Eight lithium cells in a rover need a holder that keeps them still and keeps tools and loose screws off their terminals. Five a year.

Datum: centre of the mounting plane; x forward, y left, z up, in mm.

- Mounts on four M3 inserts at (±27.5, ±84).
- Cells: 18650, up to 18.5 × 65.5, side by side along y, axes along x. Nickel-plated steel strips 10 mm wide are welded across the middle of their ends.
- On the cells lie a 0.2 mm heater film and a foam pad squeezed to 3.2 mm, then an insulating lid. The heater's leads leave to the left at x = −21. A strap across the lid has M3 screws at (0, ±84).
- A protection board, 24 × 62, screws on behind the cells with two M3, 54 apart. Cell leads must reach it under the lid.
- Room: 35 high, but 29 ahead of x = 23; cables run above. Behind x = −57 the rover's floor rises past the mounting plane, to z = 4 at x = −68.
- The cells weigh 360 g and may see three times their weight.

Short circuits are the main risk, so the cradle is a walled box that the lid closes, rather than an open frame. PA12 insulates, and sintering forms pockets, shelf and posts in one piece without tooling.

Each cell lies in an 18.8 × 66.2 mm pocket, which takes the largest cell. Pockets repeat every 19 mm. Sills 6 mm high stop the cans at both ends, below the welded strips. Two saddles carry the cells over a 2 mm floor with four openings.

The 1.2 mm walls rise to 24.1 mm, the height at which the lid squeezes the foam to 3.2 mm. Posts at y = ±84 take the strap's inserts. Behind the box, a shelf between two cheeks carries the protection board; a 58 mm notch in the wall lets the cell leads through under the lid. A smaller notch lets out the heater's leads. The shelf's rear end stays open: the 1.6 mm board on its 4 mm bosses reaches 19.6 mm, which leaves 4.5 mm under the lid, enough for an M3 nut or a hex key to reach the cell leads' solder joints. No fuse guards these leads, so polyimide tape covers every joint before the lid goes on, and is renewed after any resoldering. Foot holes of 3.8 mm allow for sintering scatter.

The part in CadQuery (millimetres):

```python
"""Battery cradle. With its lid it boxes in the cells, their strips and every lead ahead of the protection board, but for openings under the cans, two notches and the shelf's rear end."""

import cadquery as cq

LOOSE = {3: 3.8, 4: 5}  # where a sintered or folded piece sets the hole pattern
INSERT_HOLE_L = 7
BOSS_D = 9
CELLS = 8
CELL_D = 18.4
CELL_PITCH = 19
CELL_Z = 11.5
POCKET_D, POCKET_L, SILL_H = 18.8, 66.2, 6  # for the largest 18650, 18.5 x 65.5 with the insulating ring on its end
CRADLE_L, CRADLE_W, CRADLE_T, SADDLE_X, SADDLE_W, SADDLE_H, POST_Y, FOOT_X = 71, 180, 2, 23, 6, 9, 84, 27.5
BOX_T = 1.2
LID_END_X = -56.5
NOTCH_Z = 20
LEAD_NOTCH_W = 58
HEATER_NOTCH_W = 8
SHELF_W, SHELF_Z, SHELF_BOSS_H, SHELF_X = 66, 14, 4, -52
PROTECTION_PITCH = 54
CELL_PAD_T = 5
CELL_PAD_SQUEEZE = 1.8
HEATER_T = 0.2
SENSE_X = -21
BOX_W = CELLS * CELL_PITCH + 2 * BOX_T + 0.4
CELL_TOP = CELL_Z + CELL_D / 2
CELL_YS = [(k - (CELLS - 1) / 2) * CELL_PITCH for k in range(CELLS)]
LID_Z = CELL_TOP + HEATER_T + CELL_PAD_T - CELL_PAD_SQUEEZE
STRAP_SCREWS = [(0, way * POST_Y) for way in (-1, 1)]
CRADLE_FEET = [(sx * FOOT_X, sy * POST_Y) for sx in (-1, 1) for sy in (-1, 1)]
SHELF_SCREWS = [(SHELF_X, way * PROTECTION_PITCH / 2) for way in (-1, 1)]
BASE = (True, True, False)


def level(z):
    return cq.Workplane("XY", origin=(0, 0, z))


windows = (
    level(0)
    .rarray(1, 2 * CELL_PITCH, 1, CELLS // 2)
    .box(2 * SADDLE_X - SADDLE_W - 2, 2 * CELL_PITCH - 6, CRADLE_T, centered=BASE)
    .edges("|Z")
    .fillet(4)
)
saddles = level(0).rarray(2 * SADDLE_X, 1, 2, 1).box(SADDLE_W, BOX_W, SADDLE_H, centered=BASE)
pockets = (
    cq.Workplane("YZ", origin=(-POCKET_L / 2, 0, CELL_Z + (POCKET_D - CELL_D) / 2))
    .pushPoints([(y, 0) for y in CELL_YS])
    .circle(POCKET_D / 2)
    .extrude(POCKET_L)
)
cradle = (
    level(0)
    .box(CRADLE_L, CRADLE_W, CRADLE_T, centered=BASE)
    .edges("|Z")
    .fillet(3)
    .cut(windows)
    .union(saddles)
    .cut(pockets)
)

# sills stop each can at both ends, below the strips
sills = (
    level(0)
    .rarray((CRADLE_L + POCKET_L) / 2, 1, 2, 1)
    .box((CRADLE_L - POCKET_L) / 2, BOX_W, SILL_H, centered=BASE)
)
# walls, and the strap's posts
walls = level(0).rect(CRADLE_L, BOX_W).rect(CRADLE_L - 2 * BOX_T, BOX_W - 2 * BOX_T).extrude(LID_Z)
posts = (
    level(0)
    .rarray(1, 2 * POST_Y - CRADLE_T - BOX_T, 1, 2)
    .slot2D(CRADLE_T + BOX_T + BOSS_D, BOSS_D, 90)
    .extrude(LID_Z)
)
# shelf, open at the rear: the cell leads' joints on its board are taped
shelf = (
    level(SHELF_Z)
    .center(SHELF_X, 0)
    .rect(2 * (-CRADLE_L / 2 - SHELF_X), SHELF_W)
    .extrude(-CRADLE_T)
)
# cheeks carry the shelf, and the lid over the board's pads
cheeks = (
    level(SHELF_Z)
    .pushPoints([((LID_END_X - CRADLE_L / 2) / 2, way * (SHELF_W - BOX_T) / 2) for way in (-1, 1)])
    .box(-CRADLE_L / 2 - LID_END_X, BOX_T, LID_Z - SHELF_Z, centered=BASE)
)
cradle = cradle.union(sills).union(walls).union(posts).union(shelf).union(cheeks)

lead_notch = (
    level(NOTCH_Z)
    .center((BOX_T - CRADLE_L) / 2, 0)
    .box(2 * BOX_T, LEAD_NOTCH_W, LID_Z, centered=BASE)
)
heater_notch = (
    level(CELL_TOP)
    .center(SENSE_X, (BOX_W - BOX_T) / 2)
    .box(HEATER_NOTCH_W, 2 * BOX_T, LID_Z, centered=BASE)
)
shelf_bosses = (
    level(SHELF_Z + SHELF_BOSS_H)
    .pushPoints(SHELF_SCREWS)
    .circle(BOSS_D / 2)
    .extrude(-(SHELF_BOSS_H + CRADLE_T))
)
cradle = cradle.cut(lead_notch).cut(heater_notch).union(shelf_bosses)

result = (
    cradle
    .copyWorkplane(level(SHELF_Z + SHELF_BOSS_H))
    .pushPoints(SHELF_SCREWS)
    .hole(3 + 1, INSERT_HOLE_L)
    .copyWorkplane(level(LID_Z))
    .pushPoints(STRAP_SCREWS)
    .hole(3 + 1, INSERT_HOLE_L)
    .copyWorkplane(level(CRADLE_T))
    .pushPoints(CRADLE_FEET)
    .hole(LOOSE[3])
)
```
